This cover closes the side of a machine's cassette bench and keeps hands away from the drive electrics inside. Take the bench's front edge and the floor as datums. Rails behind the cover have M4 threads 80 and 420 mm back from the front, at heights of 595 and 785 mm. The bench's top surface is at 816 mm. A steel base angle, flush with the rails, runs from 57 to 117 mm. A door hinge begins 453 mm back and must stay free. The cover is taken off for service, and people brush against it in a clean room. The bench has one at each side, forty a year.

A guard that lies against flush steel needs no depth of its own, so it is a flat sheet of steel DC01, 1.5 mm thick, laser-cut and painted. Folded edges would only hold it off the rails.

It is 448 mm wide, which leaves 5 mm to the hinge, and 756 mm high, from 60 mm above the floor to the bench's top. Its lowest 57 mm lie against the base angle, which stops it from being pushed in there. Six plain 4.5 mm holes take button-head screws, four into the rails and two into the base angle. A flat sheet with plain holes has no left or right, so the same piece fits both sides.

At about 4 kg one person can hold it while fitting the screws. The trade-off is the lower half: it isn't fastened for the 505 mm between the rails' lower screws and those in the base angle, and may drum there.

The two screws in the base angle keep hands out. Without them the sheet would hang free for 535 mm, and a pull of 10 N at the bottom edge would bend it out by about 19 mm. With them, the same pull halfway along the 505 mm bends it by 10 × 505³ / (48 × 210,000 × 126) = 1 mm, where 126 mm⁴ is the sheet's second moment of area. At the rear edge it also twists, which adds about 2 mm: still too little for a finger. The base angle's designer is asked for two M4 threads on each side of the bench, 90 mm above the floor and 80 and 420 mm back from the front.

The part in FreeCAD (millimetres):

```python
"""Bench end.

The solid's origin is its lower rear corner, 448 behind the bench's front edge and 60 above the floor.
x points out of the bench, y to the front and z up.
"""

import FreeCAD as App
import Part
from FreeCAD import Vector

X = Vector(1, 0, 0)
CLEARANCE = {3: 3.4, 4: 4.5, 5: 5.5, 6: 6.6, 8: 9}

ANGLE = 50
SHEET = 1.5
UNLOADER_W, UNLOADER_L, CABINET_D = 1100, 1000, 550
BENCH_Z = 810
BENCH_LOW = -190
BASE_SCREW_Z = 90  # in the base angle, so that the lower edge can't be pulled out
BENCH_SIDE = App.BoundBox(0, CABINET_D, BENCH_Z - 40, 40, UNLOADER_L - ANGLE, BENCH_Z)
BENCH_END = App.BoundBox(UNLOADER_W, CABINET_D + 2, 60, UNLOADER_W + SHEET, UNLOADER_L, BENCH_Z + 6)
BENCH_END_SCREWS = [
    Vector(UNLOADER_W, y, z)
    for y in (BENCH_SIDE.YMin + 30, BENCH_SIDE.YMax - 30)
    for z in (BENCH_Z - 25, BENCH_Z - 25 + BENCH_LOW, BASE_SCREW_Z)
]


def make_bench_end():
    low = Vector(BENCH_END.XMin, BENCH_END.YMin, BENCH_END.ZMin)
    part = Part.makeBox(BENCH_END.XLength, BENCH_END.YLength, BENCH_END.ZLength)
    part = part.makeFillet(2, [e for e in part.Edges if abs(e.Length - SHEET) < 1e-6])
    holes = [Part.makeCylinder(CLEARANCE[4] / 2, SHEET, point - low, X) for point in BENCH_END_SCREWS]
    return part.cut(holes)


result = make_bench_end()
Part.show(result)
```
